- Housing of a small vacuum valve that joins a hose to a vessel's port. Datum: where the air passage crosses the upright axis of the rotating plug.
- Plug: PTFE, 1:5 taper, 13 mm across at the datum, with a 4 mm cross bore. Its taper runs from 6.5 below to 12.4 above. A spring pulls it down with 34 N and reacts through a 21 mm washer, which turns against the housing 8 mm below the datum.
- Port: a socket 11 mm across at its mouth, narrowing 1 in 16, with the mouth 18 mm from the datum. The valve is pushed in by hand and must seal there despite 0.2 mm of scatter in diameter.
- Opposite side: vacuum hose of 6.35, 7.94 or 9.53 mm bore.
- No grease. Vacuum of 0.95 bar, 0 to 41 °C, ethanol vapour.
- 10,000 a year.

The body is injection moulded in polypropylene, which resists ethanol. Slides form the seat and the stem, so no seam crosses either seal.

The barrel has a 2.5 mm wall round the plug's seat. The necks on both sides are 9 mm across round the 4 mm passage, which gives the same wall, so the seat shrinks evenly.

The stem follows the socket's taper and enters 14 mm deep. A collar behind it stands 4 mm clear of the port. At 1 in 16 that allows 0.25 mm of scatter in diameter before the collar could touch, so the taper always wedges first.

The hose end has six crests from 12 down to 7.5 mm, two for each hose size, at 1.13 to 1.29 times the bore. The passage widens by 0.5° a side toward both ends so that its pins draw out.

CAD program (FreeCAD, mm):

```python
"""Stopcock body."""

import math

import FreeCAD as App
import Part
from FreeCAD import Vector

DRAFT, LEAD_IN = 1, 0.5
ARM_END = 148
ARM_BLEND = 1
SOCKET_D, SOCKET_TAPER = 11, 1 / 16
VALVE_X = 166
BARREL_TOP, BARREL_FOOT, BARREL_WALL = 11, -8, 2.5
BORE_D, PIN_DRAFT, FACE_DRAFT = 4, 0.5, 5
SEAT_D, SEAT_TAPER = 13, 1 / 5
STEM_L, STEM_GRIP = 32, 0.015  # a firm push wedges the taper so tight, at whatever depth it meets
STEM_COLLAR_D, STEM_COLLAR_T = 14, 2  # stands 4 clear of the arm, so that the taper always wedges first
NECK_D, NECK_L = 9, 12  # both necks have the barrel's wall, so that the seat shrinks evenly
BARBS = [(12, 9.5), (11, 8.5), (10, 7.5), (9, 7), (8.2, 6.5), (7.5, 6.5)]  # crest and root, two each for hose of 3/8, 5/16 and 1/4 inch bore
BARB_PITCH = 4
STEM_ROOT, BARB_END = -NECK_L - STEM_COLLAR_T, NECK_L + BARB_PITCH * len(BARBS)
ORIGIN, X_AXIS, Z_AXIS = Vector(0, 0, 0), Vector(1, 0, 0), Vector(0, 0, 1)


def lean(height, angle=DRAFT):
    return height * math.tan(math.radians(angle))


def socket_r(depth):
    return (SOCKET_D - depth * SOCKET_TAPER) / 2


def stem_r(x):
    return socket_r(ARM_END - VALVE_X - x) + STEM_GRIP / 2


def seat_r(z):
    return (SEAT_D + z * SEAT_TAPER) / 2


def barrel_r(z):
    return seat_r(z) + BARREL_WALL


def outline(*corners):
    """A half section to revolve; a third figure at a corner rounds it."""
    points = [Vector(corner[0], corner[1], 0) for corner in corners]
    edges = []
    last = points[-1]
    for i, corner in enumerate(corners):
        point = start = end = points[i]
        arc = None
        if len(corner) == 3:
            radius = corner[2]
            back = (points[i - 1] - point).normalize()
            ahead = (points[(i + 1) % len(points)] - point).normalize()
            half = back.getAngle(ahead) / 2
            start = point + back * (radius / math.tan(half))
            end = point + ahead * (radius / math.tan(half))
            middle = point + (back + ahead).normalize() * (radius / math.sin(half) - radius)
            arc = Part.Arc(start, middle, end).toShape()
        edges.append(Part.LineSegment(last, start).toShape())
        if arc:
            edges.append(arc)
        last = end
    return Part.Face(Part.Wire(edges))


def plug_seat():
    return Part.makeCone(seat_r(BARREL_FOOT), seat_r(BARREL_TOP), BARREL_TOP - BARREL_FOOT, Vector(0, 0, BARREL_FOOT))


rim_z = BARREL_TOP - lean(BARREL_WALL, FACE_DRAFT)
teeth = []
for i, (crest, root) in enumerate(BARBS):
    x = NECK_L + i * BARB_PITCH
    teeth += [(x, crest / 2), (x + BARB_PITCH, root / 2)]

# Barrel
section = outline((0, BARREL_FOOT), (barrel_r(BARREL_FOOT), BARREL_FOOT, 1), (barrel_r(rim_z), rim_z, 0.5),
                  (seat_r(BARREL_TOP), BARREL_TOP), (0, BARREL_TOP))
section.rotate(ORIGIN, X_AXIS, 90)
barrel = section.revolve(ORIGIN, Z_AXIS, 360)

# Stem, collar, necks and hose barb
section = outline((-STEM_L, 0), (-STEM_L, stem_r(-STEM_L), LEAD_IN), (STEM_ROOT, stem_r(STEM_ROOT)), (STEM_ROOT, STEM_COLLAR_D / 2),
                  (-NECK_L - lean((STEM_COLLAR_D - NECK_D) / 2, FACE_DRAFT), STEM_COLLAR_D / 2, 0.5), (-NECK_L, NECK_D / 2, 0.5),
                  (NECK_L, NECK_D / 2), *teeth, (BARB_END, 0))
body = barrel.fuse(section.revolve(ORIGIN, X_AXIS, 360)).removeSplitter()

# The necks' edges on the barrel
blend = [e for e in body.Edges
         if all(abs(v.X) < barrel_r(BARREL_TOP) and abs(math.hypot(v.Y, v.Z) - NECK_D / 2) < 0.01 for v in e.Vertexes)]
body = body.makeFillet(ARM_BLEND, blend)

# Passage, drafted toward both mouths
section = outline((-STEM_L, 0), (-STEM_L, BORE_D / 2 + lean(STEM_L, PIN_DRAFT)), (0, BORE_D / 2),
                  (BARB_END, BORE_D / 2 + lean(BARB_END, PIN_DRAFT)), (BARB_END, 0))
body = body.cut(section.revolve(ORIGIN, X_AXIS, 360))
body = body.cut(plug_seat())

result = body
Part.show(result)
```
